- Takes the driving power of a pool cleaner from a stream of 1.7 l/s.
- Wanted: 0.06 N m at 675 rpm; 0.16 N m when stalled.
- It turns in a chamber of radius 51 mm and 24 mm width, with a flat top 40 mm above the axis. Water enters from above, 41 mm to one side of the axis, and leaves upward 41 mm to the other side.
- Shaft: 6 mm stainless steel, knurled at one end of the impeller's seat.
- The shaft's bushes end 11.5 mm to each side of the chamber's middle and take end thrust.
- Chlorinated water with some fine silt; no lubricant.
- One per cleaner, 100,000 a year.

Water must go round under the wheel, not straight across its top. The vanes therefore reach a radius of 38.2 mm: under 2 mm from the flat top, but with a channel of nearly 13 mm below.

Through 12.8 × 24 mm the stream runs at about 5.5 m/s. At 675 rpm the tips move at 2.7 m/s, close to half of that, which suits a paddle wheel.

There are twelve vanes, 2.2 mm thick, with bent tips. If one vane took the whole stall torque, 4.2 N at its tip would bend its root with about 4 MPa.

The wheel is 22.6 mm wide. That leaves 0.2 mm to each bush and 0.7 mm to each wall, so only the hub's ends rub. Acetal suits that wet contact and moulds in one shot, parted at mid width. The drum is hollowed from both sides to a 2.2 mm web. The bore grips the knurl over 7.5 mm and is clear beyond it.

The model, in CadQuery:

```python
"""Impeller."""

from math import asin, degrees, radians, sqrt, tan
import cadquery as cq

CASING_W = 24
VANES, DRUM_R, VANE_R, IMPELLER_W = 12, 20, 38.5, CASING_W - 1.4
IMPELLER_SHAFT_D = 6
SEAT_L = 7.5  # of a press fit in a moulded hub

half = IMPELLER_W / 2
inset = half * tan(radians(0.7))  # lost to draft between the middle and either end

# centre of the 1.1 fillet between drum and vane
root_y = 1.1 + 1.1
root_x = sqrt((DRUM_R + 1.1) ** 2 - root_y**2)
root_angle = degrees(asin(root_y / (DRUM_R + 1.1)))

# upper half of one vane: its filleted root, the straight part and the bent tip
root = (
    cq.Workplane("XY")
    .polyline([(0, 0), (root_x, -root_y), (root_x, root_y)])
    .close()
    .extrude(half)
)
for y in (-root_y, root_y):
    root = root.cut(
        cq.Workplane(obj=cq.Solid.makeCone(1.1, 1.1 + inset, half, cq.Vector(root_x, y, 0), cq.Vector(0, 0, 1)))
    )

straight = (
    cq.Workplane("YZ", origin=(root_x, 0, 0))
    .polyline([(-1.1, 0), (1.1, 0), (1.1 - inset, half), (inset - 1.1, half)])
    .close()
    .extrude(VANE_R - 9.8 - root_x)
)

tip_profile = (
    cq.Sketch()
    .polygon([
        (VANE_R - 12.5, -1.1 + 2.5 * 3.9 / 9.1),
        (VANE_R - 0.9, -5),
        (VANE_R - 0.4, -2.9),
        (VANE_R - 9.6, 1.1),
        (VANE_R - 12.5, 1.1),
        (VANE_R - 12.5, -1.1 + 2.5 * 3.9 / 9.1),
    ])
    .vertices(">X or <Y")
    .fillet(0.5)
)
tip = cq.Workplane("XY").placeSketch(tip_profile).extrude(half, taper=0.7)

# the drum between two vanes
drum = cq.Workplane(
    obj=cq.Solid.makeCone(
        DRUM_R, DRUM_R - inset, half, cq.Vector(0, 0, 0), cq.Vector(0, 0, 1), 360 / VANES - 2 * root_angle
    )
).rotate((0, 0, 0), (0, 0, 1), root_angle)

segment = straight.union(tip).union(root).union(drum)
upper = segment
for i in range(1, VANES):
    upper = upper.union(segment.rotate((0, 0, 0), (0, 0, 1), i * 360 / VANES))

# recess between hub and rim
recess = (
    cq.Workplane("XZ")
    .polyline([(5.7, half), (5.9, 1.1), (DRUM_R - 2.4, 1.1), (DRUM_R - 2.2, half)])
    .close()
    .revolve(360, (0, 0), (0, 1))
    .faces("<Z")
    .edges()
    .fillet(1.1)
)
upper = upper.cut(recess)
impeller = upper.union(upper.mirror("XY"))

# press fit for the shaft, then a clearance hole that widens toward its root
seat = cq.Workplane("XY", origin=(0, 0, -half - 1)).circle((IMPELLER_SHAFT_D - 0.08) / 2).extrude(SEAT_L + 1)
pin_l = IMPELLER_W + 1 - SEAT_L
pin_r = (IMPELLER_SHAFT_D + 0.1) / 2
core_pin = cq.Workplane(
    obj=cq.Solid.makeCone(
        pin_r, pin_r + pin_l * tan(radians(0.55)), pin_l, cq.Vector(0, 0, SEAT_L - half), cq.Vector(0, 0, 1)
    )
)
impeller = impeller.cut(seat).cut(core_pin)

result = impeller
```
